- Carries a signal lamp outside the cut-off front corner of a steel vehicle body.
- Lamp: round base 76 mm across, 130 g, with two M4 threads 50 mm apart and 11 mm deep in its underside. The line through them is parallel to the corner face.
- Datum: the corner face, which is vertical and flat over 34.3 mm of width. The lamp's centre is 43 mm out from its middle.
- Room: a rubber bumper runs across the vehicle's front, well below the lamp. Seen from above, its face when fully crushed is still 40.8 mm ahead of the lamp's centre; nothing may reach that far, so that a wall ahead never meets the lamp. The bumper's end lies 15 mm nearer the vehicle's middle than the lamp's centre.
- Load: a careless 300 N push down at the lamp's centre.
- Indoor use; 80 a year.

A flat plate on the corner face is enough, because the load is small and the lamp brings its own threads. It is laser-cut from 6.35 mm S235 and welded on before painting.

The round end has a radius of 39 mm: 1 mm more than the lamp all round, and 1.8 mm short of the crushed bumper. That doesn't guard against a narrow post beyond the bumper's end, which can strike shelf and lamp first; to cover them, the bumper must reach 55 mm further out on each side. From there the sides run in straight to a foot 34 mm wide, which just fits the flat of the corner between its bends.

The foot is the weakest section. 300 N at 43 mm over 34 × 6.35 mm gives 56 MPa.

Two 4.5 mm holes let M4 screws come up from below. They are smaller than the plate is thick, so they are drilled after cutting.

The part in FreeCAD (millimetres):

```python
"""Lamp shelf. The origin is under the lamp's centre, on the plate's underside; z points up, and the corner face is at x = -43."""

import math
import FreeCAD as App
import Part
from FreeCAD import Vector

SIDES = (-1, 1)  # the two screw holes, either side of the middle
TOP_T = 6.35
CLEAR = {3: 3.4, 4: 4.5, 5: 5.5, 6: 6.6, 8: 9, 10: 11, 12: 13.5, 16: 17.5}
LAMP_OUT = 43
LAMP_D = 76
LAMP_PITCH = 50


def turned(point, degrees):
    a = math.radians(degrees)
    return Vector(point[0] * math.cos(a) - point[1] * math.sin(a), point[0] * math.sin(a) + point[1] * math.cos(a), 0)


def holes(points, d):
    return [Part.makeCylinder(d / 2, TOP_T, Vector(x, y, 0)) for x, y in points]


def eye_outline(corners, r):
    """Corners, anticlockwise, closed by two tangents to a round end about the origin."""
    touch = lambda p, way: math.degrees(math.atan2(p[1], p[0]) + way * math.acos(r / math.hypot(*p)))
    start, end = touch(corners[-1], 1), touch(corners[0], -1)
    first, last = turned((r, 0), end), turned((r, 0), start)
    middle = turned((r, 0), start + (end - start) % 360 / 2)
    sides = Part.makePolygon([first, *[Vector(x, y, 0) for x, y in corners], last])
    round_end = Part.Arc(last, middle, first).toShape()
    return Part.Face(Part.Wire(sides.Edges + [round_end]))


shelf = eye_outline([(-LAMP_OUT, 17), (-LAMP_OUT, -17)], LAMP_D / 2 + 1).extrude(Vector(0, 0, TOP_T))
shelf = shelf.cut(holes([(0, side * LAMP_PITCH / 2) for side in SIDES], CLEAR[4]))

result = shelf
Part.show(result)
```
